Fifty thousand servos a year each need one bush to steady the upper end of a fixed, hardened 2.00 mm gear pin in a glass-filled nylon cover. The pin reaches 1.55 mm past the bush's lower face and pushes sideways with about 200 N at stall, and a gear's bronze flange, 4.0 mm across, runs against that face in grease. There is room for a moulded boss 8 mm across, and 2.7 mm of height up to the ceiling; the cover is lowered onto the pin when everything else is in place.

Pressed straight into nylon, the pin would bear on 2 x 1.55 mm, which is 200 / 3.1 = 65 MPa, and the seat would creep. A bush 6.0 mm across and 2.0 mm long brings the average down to about 200 / (6 x 2) = 17 MPa and leaves the boss a 1 mm wall.

Brass C360 turns and reams cleanly. It is soft enough against the hardened pin, which doesn't rotate in it, and its lower face is wide enough to take the whole 4.0 mm flange.

The bore is reamed to 2.01 mm. That is a slip fit, so the cover goes down over the pin by hand, yet it adds little play to the gears. Lead-ins of 0.1 mm at both ends help the pin find the hole.

Outside, the bush is knurled and goes in hot, so that nylon flows into the knurl and holds it. Its edges are chamfered by 0.15 mm to start it straight.

The model, in CadQuery:

```python
"""Cover bush."""

import cadquery as cq

middle_pin_d = 2.0
slip_play = 0.01
wide_bush_d = 6.0
bush_l = 2.0
lead_in = 0.15
bore_lead_in = 0.1

d = wide_bush_d
bore_d = middle_pin_d + slip_play

result = (
    cq.Workplane("XY")
    .circle(d / 2)
    .circle(bore_d / 2)
    .extrude(bush_l)
    .edges("%CIRCLE")
    .edges(cq.selectors.RadiusNthSelector(-1))
    .chamfer(lead_in)
    # A through bore with a lead-in at each end.
    .edges("%CIRCLE")
    .edges(cq.selectors.RadiusNthSelector(0))
    .chamfer(bore_lead_in)
)
```
